Drive wheel body for a delivery robot that runs on paving in dry weather. It takes a bought solid tyre and bolts to a hub. 40 a year, two to each robot. Positions are from the tyre's middle plane, positive outward.
- Tyre: 152 x 22 mm. Its foot, 16 wide, is stretched on to a 135 mm bed; its lips lie over 138 mm shoulders on both sides.
- Hub: 32 mm across, face at −3, with a 12 mm spigot 4 long and four M4 threads on a 22 mm circle.
- Outside: a cap, 56 mm across and 3 thick, with the same 12 mm spigot.
- M4 x 25 screws pass cap and wheel and need 10 mm in the hub.
- Worst loads: 235 N on the rim, 1.2 N m.

The screws set the middle: 25 − 3 − 10 leaves 12 mm between hub and cap, so the outer face lies at +9. A 34 mm recess behind lets the hub in, and a 12.3 mm bore takes both spigots with printing play.

At 40 a year a mould isn't worth making, so the wheel is sintered in PA12. That process likes even walls and cavities that powder can leave. I therefore cut eight windows and hollow the eight spokes from behind, leaving a 3 mm front and 2.4 mm sides. Each spoke is a channel open to the back. One alone has about 119 mm² of section at its narrowest, so 235 N gives about 2 MPa.

The windows start beyond 31 mm radius, clear of the 56 mm cap. The rim has its 135 x 16 mm bed between two shoulders 3 mm wide, which keep the stretched tyre from walking off sideways.

CAD program (FreeCAD, mm):

```python
"""Wheel."""

import math
import FreeCAD as App
import Part
from FreeCAD import Vector

CLEAR = {3: 3.4, 4: 4.5, 5: 5.5, 8: 9}  # clearance holes by thread
WALL = 2.4  # printed walls
LEAD_IN = 0.5  # chamfer on spigots, bores and shaft ends
TYRE_W = 22
RIM_D, RIM_BORE, RIM_BED_D, RIM_BED_W = 138, 126, 135, 16  # the tyre's foot lies in a bed between two flanges
WINDOWS, WINDOW_R0, WINDOW_R1, WINDOW_ANGLE, WINDOW_CORNER = 8, 32, 59, 19, 2
WHEEL_FACE, WHEEL_WEB, WHEEL_BOSS_D, WHEEL_SEAT = 9, 3, 40, -3  # from the tyre's middle; the spokes are hollow behind
BOLT_CIRCLE = 22
HUB_D = 32
SPIGOT_D = 12
PRINT_PLAY = 0.3

Z = Vector(0, 0, 1)


def polar(radius, angle):
    return radius * math.cos(math.radians(angle)), radius * math.sin(math.radians(angle))


def prism(points, z, height, corner):
    """Upright prism on the given points, its upright edges rounded."""
    outline = Part.makePolygon([Vector(x, y, z) for x, y in points + points[:1]])
    solid = Part.Face(outline).extrude(Vector(0, 0, height))
    return solid.makeFillet(corner, [e for e in solid.Edges if e.BoundBox.ZLength > height / 2])


WHEEL_SCREWS = [polar(BOLT_CIRCLE / 2, 45 + 90 * k) for k in range(4)]

edge, bed = TYRE_W / 2, RIM_BED_W / 2
window = prism([polar(WINDOW_R0, -WINDOW_ANGLE / 2), polar(WINDOW_R1, -WINDOW_ANGLE / 2),
                polar(WINDOW_R1, WINDOW_ANGLE / 2), polar(WINDOW_R0, WINDOW_ANGLE / 2)],
               -edge, TYRE_W, WINDOW_CORNER)

# the pocket leaves a wall on all four sides of the spoke
reach = 180 / WINDOWS - WINDOW_ANGLE / 2
slope = math.tan(math.radians(reach))
side = WALL / math.cos(math.radians(reach))
x0 = polar(WHEEL_BOSS_D / 2 + 1, reach)[0] + WALL
x1 = polar(RIM_BORE / 2, reach)[0] - WALL
y0, y1 = x0 * slope - side, x1 * slope - side
pocket = prism([(x0, -y0), (x1, -y1), (x1, y1), (x0, y0)],
               WHEEL_FACE - WHEEL_WEB - TYRE_W, TYRE_W, 1.5)

# half section with the chamfered bore
bore = (SPIGOT_D + PRINT_PLAY) / 2
profile = [
    (bore + LEAD_IN, WHEEL_SEAT), (HUB_D / 2 + 1, WHEEL_SEAT), (HUB_D / 2 + 1, -WHEEL_FACE),
    (RIM_BORE / 2, -WHEEL_FACE), (RIM_BORE / 2 + 2, -edge), (RIM_D / 2, -edge),
    (RIM_D / 2, -bed), (RIM_BED_D / 2, -bed), (RIM_BED_D / 2, bed), (RIM_D / 2, bed),
    (RIM_D / 2, edge), (RIM_BORE / 2 + 2, edge), (RIM_BORE / 2, WHEEL_FACE),
    (bore + LEAD_IN, WHEEL_FACE), (bore, WHEEL_FACE - LEAD_IN), (bore, WHEEL_SEAT + LEAD_IN),
]
section = Part.Face(Part.makePolygon([Vector(r, 0, z) for r, z in profile + profile[:1]]))
wheel = section.revolve(Vector(0, 0, 0), Z, 360)

cuts = []
for k in range(WINDOWS):
    angle = 360 / WINDOWS * k
    cuts.append(window.rotated(Vector(0, 0, 0), Z, angle + 180 / WINDOWS))
    cuts.append(pocket.rotated(Vector(0, 0, 0), Z, angle))
for x, y in WHEEL_SCREWS:
    cuts.append(Part.makeCylinder(CLEAR[4] / 2, 2 * TYRE_W, Vector(x, y, -TYRE_W)))
wheel = wheel.cut(cuts)

result = wheel
Part.show(result)
```
